Close the rear end of a 16 mm air cylinder and, through the same part, feed vacuum or blow-off air into a thin tube on the cylinder's axis. Measure from the shoulder at the mouth of the bore: plus is inward.

The shoulder lies at the bottom of a recess 17.4 mm across and 0.8 mm deep. The bore has a lead-in for the seal, 16.6 mm across at the shoulder and down to 16 mm at 0.52 mm. An air hole opens in the bore's wall from 2.8 mm, and the piston comes back to 4.7 mm. A 3 mm cover plate with a 10.4 mm hole is screwed on behind and holds your part in. The steel tube is 2.5 mm outside and 1.9 inside; it stands still while the piston slides along it. The supply arrives through an M5 push-in fitting with a 3.8 mm stud and a 7.5 mm sealing washer.

The cylinder runs at 6 bar, and its air must not mix with the feed. We make 20 a year.

Everything lies on one axis, so this is a turned part, in 6061-T6. Air pushes it out with 0.6 × π × 16² / 4 = 121 N, and a 17.3 mm flange passes that to the cover. The flange is 0.8 mm thick, flush with the recess.

Inside the bore the plug is 15.95 mm across with one O-ring groove. It ends at 2.8 mm, where the air hole begins, and 1.9 mm clear of the piston.

A 10 mm boss passes through the cover and gives the M5 port its depth. It stands 6.5 mm proud of the cover, so the fitting's washer seats on the boss's own end face.

The tube sits 6 mm deep in a 2.55 mm hole, where it is bonded; the bond also keeps the two air supplies apart. A 2 mm passage joins port and tube, and its smaller diameter forms the shoulder that the tube stands on.

CAD program (build123d, mm):

```python
"""Feed plug. Shuts the cylinder's rear end, and holds the tube that carries vacuum or blow-off air."""

import math
from collections import namedtuple
from build123d import *

G18 = 9.73  # ISO 228 G1/8
TAP_DRILL = {2: 1.6, 2.5: 2.05, 3: 2.5, 4: 3.3, 5: 4.2, 6: 5, G18: 8.8}
LEAD = 0.4  # lead-in chamfer of bores and shafts
BORE = 16
PLUG_PLAY = 0.05
PLUG_L, PLUG_NOSE_D, PLUG_NOSE = 2.4, 12, 2.8  # from the mouth of the bore
PLUG_RING = 14.5
PLUG_GROOVE_Z = 0.6
PLUG_GROOVE_W = 1.3
VENT_D = 2
TUBE_D = 2.5
TUBE_SEAT = 6
TUBE_PLAY = 0.1
FEED_FLANGE_D, FEED_FLANGE, FEED_BOSS_D, FEED_BOSS = 17.4, 0.8, 10, 9.5
Drill = namedtuple("Drill", "at along d depth tapped point", defaults=(0, 118))
Z = Vector(0, 0, 1)
UP = (Align.CENTER, Align.CENTER, Align.MIN)


def facing(origin, z):
    return Plane(origin, z_dir=z).location


def drill(*holes):
    for hole in holes:
        r = (TAP_DRILL[hole.d] if hole.tapped else hole.d) / 2
        with Locations(facing(hole.at, hole.along)):
            Cylinder(r, hole.depth, align=UP, mode=Mode.SUBTRACT)
            if hole.tapped:
                Cylinder(hole.d / 2, hole.tapped, align=UP, mode=Mode.SUBTRACT)
            if hole.point < 180:
                with Locations((0, 0, hole.depth)):
                    Cone(r, 0, r / math.tan(math.radians(hole.point / 2)), align=UP, mode=Mode.SUBTRACT)


def through(at, along, d, length, tapped=False):
    return Drill(at, along, d, length, length if tapped else 0, 180)


def outline(points, plane=Plane.XY, rounds=()):
    """A closed outline; rounds gives (corner, radius)."""
    with BuildSketch(plane) as sketch:
        Polygon(*points, align=None)
        for corner, radius in rounds:
            fillet(sketch.vertices().sort_by_distance((*points[corner], 0))[0], radius)
    return Sketch([f if f.normal_at().dot(plane.z_dir) > 0 else -f for f in sketch.sketch.faces()])


def turn(points, rounds=(), mode=Mode.ADD):
    """Revolves (radius, z) points about Z."""
    revolve(outline(points, Plane.XZ, rounds), Axis.Z, mode=mode)


def port(at, along):
    return Drill(at, along, 5, 5.8, 4.55, 180)


PLUG_R = (BORE - PLUG_PLAY) / 2
PLUG_FRONT = [(PLUG_R, PLUG_L - 0.3), (PLUG_R - 0.3, PLUG_L), (PLUG_NOSE_D / 2, PLUG_L), (PLUG_NOSE_D / 2, PLUG_NOSE)]


def ring_groove(inner, outer, z, width):
    turn([(inner / 2, z), (outer / 2, z), (outer / 2, z + width), (inner / 2, z + width)], mode=Mode.SUBTRACT)


FEED_END = -FEED_FLANGE - FEED_BOSS
FEED_RIM = FEED_FLANGE_D / 2 - 0.05  # bears on the shoulder outside the bore's lead-in
FEED_BACK = [(FEED_BOSS_D / 2 - LEAD, FEED_END), (FEED_BOSS_D / 2, FEED_END + LEAD), (FEED_BOSS_D / 2, -FEED_FLANGE), (FEED_RIM, -FEED_FLANGE)]
FEED_FRONT = [(FEED_RIM, 0), (PLUG_R, 0), *PLUG_FRONT]
FEED_PORT = port((0, 0, FEED_END), Z)
TUBE_HOLE = through((0, 0, PLUG_NOSE), -Z, TUBE_D + TUBE_PLAY / 2, TUBE_SEAT)

with BuildPart() as part:
    turn([(VENT_D / 2, FEED_END), *FEED_BACK, *FEED_FRONT, (VENT_D / 2, PLUG_NOSE)])
    ring_groove(PLUG_RING, BORE, PLUG_GROOVE_Z, PLUG_GROOVE_W)
    drill(FEED_PORT, TUBE_HOLE)

result = part.part
```
